Needed: a washable dust filter for the air vents of an outdoor payment kiosk, three to a kiosk, 450 a year.

- It stands in a steel box, 135 mm high and 170 mm long inside, flat against a back plate with a 115.6 mm round air hole at its centre.
- Each end of the box is a 1.5 mm plate with an opening 124 mm high and 19 mm deep, centred on the box's height and lying against the back plate.
- The filter goes in and out through one of these openings, by hand and without tools. It must then stay put against vibration and the draught.
- Beyond each end 50 mm is free.
- The air slots are 52 mm in front of the back plate. Keep the filter at least 25 mm from them, out of the splashes.
- About 20 L/s of air, 0 to 45 °C, damp.

Open-cell foam filters, can be washed, and is soft enough to be its own catch, so the mat needs no frame or clip. It is cut flat from 20 mm sheet.

At 132 mm high it fills the box with 1.5 mm to spare above and below and covers the whole air hole. Its 20 mm thickness leaves 32 mm to the slots. In the 19 mm end openings the foam is squeezed by 1 mm, which stops air from slipping round.

The mat is 200 mm long, so 13.5 mm stands out beyond each end plate for the fingers. Four notches, 3 mm wide and 4 mm deep, lie where the end plates cross it. They bring the height down to the 124 mm of the openings. The mat's edges fold as it is pushed through, then spring out and hold the plates in the notches. A pull folds them again.

The model, in CadQuery:

```python
"""Filter mat."""

import cadquery as cq

T = 1.5

COVER = (170, 135, 52)
FILTER = (200, 132)
FILTER_T = 20
FILTER_NOTCH = 4

notches = (
    cq.Workplane("XY")
    .rarray(COVER[0] + T, FILTER[1], 2, 2)  # the box's end plates drop into these
    .rect(2 * T, 2 * FILTER_NOTCH)
    .extrude(FILTER_T)
)

mat = (
    cq.Workplane("XY")
    .box(*FILTER, FILTER_T, centered=(True, True, False))
    .edges("|Z")
    .fillet(2)
    .cut(notches)
)

result = mat
```
